Four quadcopter arms, 10 mm thick, meet at the craft's centre on a 3 mm plate; this part closes the joint from above. In flight each arm brings 22 N m of upward bending to its two 4 mm spring pins, which stand at (±6, ±25.5) and (±23, ±7) mm from the centre. The joint also has M4 bolts at (±32, ±36), with flange nuts 10 mm across, and M3 screws at (±18, ±35) and at the corners of a 30.5 mm square that carries the circuit boards above. The craft flies outdoors, its mass counts, and 400 are needed a year.

The part works as the upper flange of a beam whose lower flange is the plate below. I make it of 7075-T6, also 3 mm thick, so the middles of the two plates lie 13 mm apart. An arm's 22 N m then becomes 22 / 0.013 = 1,700 N in each plate. Shared by two pins, that is about 850 N on a bearing area of 4 x 3 mm, or 71 MPa.

The pin holes are cut to 4 mm so that the spring pins grip. The bolts only clamp, so their holes have clearance: 4.5 mm for M4 and 3.4 mm for M3.

The outline is milled from plate and painted. It spans about 85 x 93 mm, with four lobes under the nuts. Between the lobes it draws in to about 61 mm across, where no screw needs it. A 10 mm hole in the centre drains the joint and lets air up to the boards.

CAD program (OpenSCAD, mm):

```openscad
// Clamp plate.

$fn = 96;

CLAMP_T = 3;
M3_CLEAR = 3.4;
M4_CLEAR = 4.5;
STACK = 30.5;  // the 30.5 mm M3 square of FPV boards
ARM_BOLT = [32, 36];
ROOT_PINS = [[6, 25.5], [23, 7]];  // two spring pins locate each root and pass its shear into both plates
PIN_D = 4;
MID_POST = [18, 35];
CENTRE_HOLE = 10;  // drains the roots and lets air reach the speed controller
LOBE = [[30, 0, 12], [33, 12, 30], [44, 36, 7], [33, 48, 7]];  // x, y, radius
CLAMP_WAIST = [18, 42, 8];
QUADRANTS = [[1, -1], [-1, -1], [-1, 1], [1, 1]];

function four(p) = [for (q = QUADRANTS) [q[0] * p[0], q[1] * p[1]]];

function flip_y(c) = [c[0], -c[1], c[2]];

// A whole outline from its half on the +x side.
function mirrored(half) = concat(
    half,
    [for (i = [len(half) - 1 : -1 : 0]) [-half[i][0], half[i][1], half[i][2]]]
);

// The arc of radius r that rounds corner p between its neighbours a and b.
function corner_arc(a, p, b, r) =
    let (
        d = (p - a) / norm(p - a),
        e = (b - p) / norm(b - p),
        turn = atan2(cross(d, e), d * e),
        side = sign(turn),
        start = p - d * r * tan(abs(turn) / 2),
        centre = start + side * r * [-d[1], d[0]],
        from = atan2(d[1], d[0]) - side * 90,
        steps = ceil(abs(turn) * $fn / 360)
    )
    [for (i = [0 : steps])
        let (angle = from + turn * i / steps)
        centre + r * [cos(angle), sin(angle)]];

// A face inside corners given as x, y, radius.
module outline(corners) {
    n = len(corners);
    xy = [for (c = corners) [c[0], c[1]]];
    polygon([
        for (i = [0 : n - 1])
            each corner_arc(xy[(i + n - 1) % n], xy[i], xy[(i + 1) % n], corners[i][2])
    ]);
}

module holes(places, d) {
    for (p = places)
        translate(p) circle(d = d);
}

STACK_HOLES = four([STACK / 2, STACK / 2]);
PIN_HOLES = [for (pin = ROOT_PINS) each four(pin)];
LOBES = concat([for (i = [len(LOBE) - 1 : -1 : 1]) flip_y(LOBE[i])], LOBE);

linear_extrude(height = CLAMP_T)
    difference() {
        outline(mirrored(concat([flip_y(CLAMP_WAIST)], LOBES, [CLAMP_WAIST])));
        circle(d = CENTRE_HOLE);
        holes(four(ARM_BOLT), M4_CLEAR);
        holes(concat(STACK_HOLES, four(MID_POST)), M3_CLEAR);
        holes(PIN_HOLES, PIN_D);
    }
```
